Wanted: the rotor of a pool robot's pump. It lifts 22 m³/h at 3,000 rpm, turning anticlockwise as seen from above, for at most 0.23 N m.

Heights count up from the shaft's end.
- The ring round it has a bore of 74 mm, straight from +2 to +40, with a bell mouth below.
- The shaft comes from below: 7 mm across, with two flats 5 mm apart from -10.5 up, and an M3 thread in its end.
- The shaft seals' holder, with a 16 mm bore, ends at -11.5. The rotor must keep the seals from creeping out.
- Tip clearance has to allow for a pump mount that gives a little under water pressure.
- Chlorinated water with fine sand that passed a 0.18 mm filter.
- 40,000 a year, from a mould without turning or collapsing cores.

Much flow at little pressure suits an axial rotor. Its radius is 36 mm, which leaves 1 mm to the ring.

Between hub and ring the water rises at about 1.6 m/s. Each blade climbs 10.4 mm over 84°, a pitch of 44.6 mm. At 50 turns a second that is 2.2 m/s, so the blades lead the water by a useful margin. The torque is estimated at 0.21 N m and has to be tested.

Three blades of 84° leave 36° free between them. None hides another, and the mould opens straight along the axis. Its parting winds down along each blade and climbs to the next. PP-GF30 is stiff enough for blades 3 mm thick at the root and 1.6 at the tip, measured along the axis, and takes up hardly any water.

The hub is 22 mm across and cored out from both ends. A flatted seat takes the torque and one M3 screw holds it. Its foot ends 1.5 mm above the seals' holder, so a seal that creeps meets the hub before it leaves its bore. It meets it with its lip, so this is only a last stop.

The part in build123d (millimetres):

```python
"""Impeller. z = 0 is the end of its shaft."""

from math import cos, radians, sin, tan
from build123d import *

WALL = 3  # the web between the shaft's end and the screw's head
DRAFT, RIB_DRAFT = 1, 0.6
CLEAR = {2.9: 3.2, 3: 3.4, 3.5: 3.9, 4: 4.5, 4.2: 4.6}
SHAFT_D = 8
SHAFT_TIP_D = 7
SHAFT_FLAT = 2.5
FLAT_FROM = 19.5
SHAFT_END = 30
IMPELLER_R = 36
BLADES = 3
BLADE_SWEEP = 84
BLADE_RISE = 10.4
BLADE_Z = 10
UP = (0, 0, 1)
DOWN = (0, 0, -1)
BACK = (1, 0, 0)
IN = (0, 1, 0)


def slope(angle):
    return tan(radians(angle))


def polar(r, angle):
    return r * cos(radians(angle)), r * sin(radians(angle))


def peg(at, way, d, length, draft=DRAFT):
    """A boss or a core pin: d across at its root, and narrower along its way."""
    plane = Plane(at, z_dir=way)
    return Solid.make_cone(d / 2, d / 2 - length * slope(draft), length, plane) if draft else Solid.make_cylinder(d / 2, length, plane)


def frame(plane, length, width, r, lift=0):
    wire = Wire.make_rect(length, width)
    return plane.offset(lift) * (wire.fillet_2d(r, wire.vertices()) if r else wire)


def pad(at, way, length, width, height, r=0, draft=DRAFT, along=None):
    """A drafted rib, pocket or box: length x width at its root, the length along x (along y if its way is x)."""
    plane, less = Plane(at, x_dir=along or (IN if way[0] else BACK), z_dir=way), 2 * height * slope(draft)
    return Solid.make_loft([frame(plane, length, width, r), frame(plane, length - less, width - less, r and r - less / 2, height)], True)


def around(count, *solids, start=0):
    return [s.rotate(Axis.Z, start + 360 * k / count) for k in range(count) for s in solids]


def cut(*solids):
    add(list(solids), mode=Mode.SUBTRACT)


def join(*solids):
    add(list(solids))


def shaft_seat(mouth, floor):
    """The seat for a shaft's end, along z, with its lead-in and two flats; it is snug at its floor."""
    seat = peg((0, 0, floor), DOWN, SHAFT_TIP_D + 0.03, floor - mouth, -RIB_DRAFT).intersect(pad((0, 0, floor), DOWN, 2 * SHAFT_FLAT + 0.03, 2 * SHAFT_D, floor - mouth, draft=-RIB_DRAFT)).solid()
    return seat.fuse(peg((0, 0, mouth), UP, SHAFT_TIP_D + 1, 1.2, 25))


def flight(section, climbing=False):
    """A section, given by its height, swept down along a blade (a left-handed screw) or, climbing, on to the next blade."""
    start, sweep, rise = (BLADE_SWEEP, 360 / BLADES - BLADE_SWEEP, BLADE_RISE) if climbing else (0, BLADE_SWEEP, -BLADE_RISE)
    return Solid.make_loft([Wire.make_polygon([(*polar(r, start + sweep * k / 6), z) for r, z in section(BLADE_Z + rise * (k / 6 - 0.5))]) for k in range(7)])


foot, top = FLAT_FROM + 0.5 - SHAFT_END, BLADE_Z + BLADE_RISE / 2 + 3
blade = lambda z: ((9.5, z - 1.5), (IMPELLER_R, z - 0.8), (IMPELLER_R, z + 0.8), (9.5, z + 1.5))
wall = lambda z: ((9.8, foot), (11.05, foot), (11.05 + (z - foot) * slope(RIB_DRAFT), z), (9.8, z))  # under the mould's parting the hub narrows downward
with BuildPart() as impeller:
    join(peg((0, 0, foot), UP, 22, top - foot, RIB_DRAFT), *around(BLADES, flight(blade), flight(wall), flight(wall, climbing=True)))
    cut(peg((0, 0, WALL), UP, 16.6, top, -DRAFT), peg((0, 0, 0), UP, CLEAR[3], 5, 0), shaft_seat(foot, 0))
    cut(peg((0, 0, foot), UP, 17.4, -foot).cut(peg((0, 0, foot), UP, 12, -foot, -DRAFT)))

result = impeller.part
```
